This plate sits on the rod end of a gripper's air cylinder and carries four finger posts. Take the centre of the cylinder's face as datum. M5 threads lie at (12, −12) and (−12, 12) mm, and a 13 mm boss round the rod stands 1.5 mm high. The posts, 8 mm in x by 13.6 mm in y, stand at (±37, ±16.5) mm. Each has a key of 4.85 x 11.85 mm, 1.2 mm deep, and two M3 threads 7.2 mm apart in y. Each needs slight freedom to line up before it is tightened.

Two M3 stop screws stand at (±14.5, 0). A straight driver must pass down to 7 mm screw heads at (±25, 0) and (0, 25). The air loads each post with up to 79 N upwards and 66 N downwards. A 100 N knock along y can act on one post 50.5 mm above the cylinder's face; a knock along x can load a post with 165 N upwards and 51 N inwards, 27.5 mm above that face. We build 500 a year.

The driver paths and the post positions almost draw the outline: an H of 82 x 47 mm, waisted to 40 mm, with a notch at each end starting 21.5 mm from the centre. That leaves four arms, each 14 mm wide, under the posts.

The knock sets the thickness. It twists one arm, and at 4 mm the shear is 100 × 48.5 / (0.27 × 14 × 4²) = 80 MPa, which 6061-T6 takes. The knock along x bends the arm to (165 × 10.5 + 51 × 25.5) / (14 × 4² / 6) = 81 MPa, which is milder.

The outline is laser cut. The four seats are then milled in one set-up together with the post screw holes, so the pivots agree with each other. Each seat is 5 x 12 mm, which gives the key 0.15 mm of play, and 1.4 mm deep, so the post rests on the plate and not on its key. A 22 mm opening clears the rod's boss. The stop screws are tapped straight into the plate.

The model, in FreeCAD:

```python
"""Base plate."""

import math

import FreeCAD as App
import Part
from FreeCAD import Vector

M3_CLEAR = 3.2
M5_CLEAR = 5.3
MOUNT_SQUARE = 24  # two M5 holes on one diagonal
KEYHOLE_SQUARE = 31  # the keyholes' slots end on a NEMA 17 square
PIVOT_X = 37
FINGER_PITCH = 33
BLOCK_T = 8
POST_SCREW_PITCH = 7.2  # two M3 screws, whose flanged heads bridge the seat
KEY_W = 5
KEY_L = 12
KEY_R = 1.5
SEAT_DEPTH = 1.4
BASE_T = 4
FOOT_W = 14  # of the four arms that carry the posts
WAIST_W, WAIST_L, WAIST_RAMP, WAIST_R = 40, 39, 3, 3
NOTCH_X, NOTCH_R = 21.5, 5
BASE_CORNER_R = 0.5
OPENING_D = 22
STOP_X = 14.5
BASE_L, BASE_W = 2 * PIVOT_X + BLOCK_T, FINGER_PITCH + FOOT_W
MOUNTS = [(side * MOUNT_SQUARE / 2, -side * MOUNT_SQUARE / 2) for side in (1, -1)]
STOPS = [(STOP_X, 0), (-STOP_X, 0)]
POSTS = [(sx * PIVOT_X, sy * FINGER_PITCH / 2) for sx in (1, -1) for sy in (-1, 1)]
POST_SCREWS = [(x, y + side * POST_SCREW_PITCH / 2) for x, y in POSTS for side in (-1, 1)]

Z_AXIS = Vector(0, 0, 1)


def upright_edges(shape):
    return [e for e in shape.Edges if e.BoundBox.ZLength > 1]


def rounded_block(length, width, height, radius):
    """A block centred on the Z axis, with its upright edges rounded."""
    block = Part.makeBox(length, width, height, Vector(-length / 2, -width / 2, 0))
    return block.makeFillet(radius, upright_edges(block))


def keyholes(d):
    """The cylinder's two screw holes, each with a slot out along the diagonal."""
    r, w = d / 2, M3_CLEAR / 2
    mouth = math.sqrt(r**2 - w**2)
    holes = []
    for x, y in MOUNTS:
        end = math.hypot(x, y) * (KEYHOLE_SQUARE / MOUNT_SQUARE - 1)
        profile = Part.Wire([
            Part.Arc(Vector(mouth, w, 0), Vector(-r, 0, 0), Vector(mouth, -w, 0)).toShape(),
            Part.LineSegment(Vector(mouth, -w, 0), Vector(end, -w, 0)).toShape(),
            Part.Arc(Vector(end, -w, 0), Vector(end + w, 0, 0), Vector(end, w, 0)).toShape(),
            Part.LineSegment(Vector(end, w, 0), Vector(mouth, w, 0)).toShape(),
        ])
        hole = Part.Face(profile).extrude(Vector(0, 0, BASE_T))
        hole.Placement = App.Placement(Vector(x, y, 0), App.Rotation(Z_AXIS, math.degrees(math.atan2(y, x))))
        holes.append(hole)
    return holes


def base_plate_blank():
    blank = Part.makeBox(BASE_L, BASE_W, BASE_T, Vector(-BASE_L / 2, -BASE_W / 2, 0))

    waist = Part.Face(Part.makePolygon([
        Vector(-WAIST_L / 2 - WAIST_RAMP, -BASE_W / 2, 0),
        Vector(WAIST_L / 2 + WAIST_RAMP, -BASE_W / 2, 0),
        Vector(WAIST_L / 2, -WAIST_W / 2, 0),
        Vector(-WAIST_L / 2, -WAIST_W / 2, 0),
        Vector(-WAIST_L / 2 - WAIST_RAMP, -BASE_W / 2, 0),
    ])).extrude(Vector(0, 0, BASE_T))
    blank = blank.cut(waist).cut(waist.rotated(Vector(0, 0, 0), Z_AXIS, 180))
    blank = blank.makeFillet(WAIST_R, [e for e in upright_edges(blank) if abs(e.CenterOfMass.x) < BASE_L / 2 - 1])

    notch = rounded_block(BASE_L - 2 * NOTCH_X, FINGER_PITCH - FOOT_W, BASE_T, NOTCH_R)
    for x in (-BASE_L / 2, BASE_L / 2):
        blank = blank.cut(notch.translated(Vector(x, 0, 0)))
    return blank.makeFillet(BASE_CORNER_R, [e for e in upright_edges(blank) if abs(e.CenterOfMass.x) > BASE_L / 2 - 1])


plate = base_plate_blank()
for hole in keyholes(M5_CLEAR):
    plate = plate.cut(hole)
plate = plate.cut(Part.makeCylinder(OPENING_D / 2, BASE_T))

seat = rounded_block(KEY_W, KEY_L, SEAT_DEPTH, KEY_R)
for x, y in POSTS:
    plate = plate.cut(seat.translated(Vector(x, y, BASE_T - SEAT_DEPTH)))
for x, y in POST_SCREWS:
    plate = plate.cut(Part.makeCylinder(M3_CLEAR / 2, BASE_T, Vector(x, y, 0)))
for x, y in STOPS:
    plate = plate.cut(Part.makeCylinder(3 / 2, BASE_T, Vector(x, y, 0)))  # M3

result = plate
Part.show(result)
```
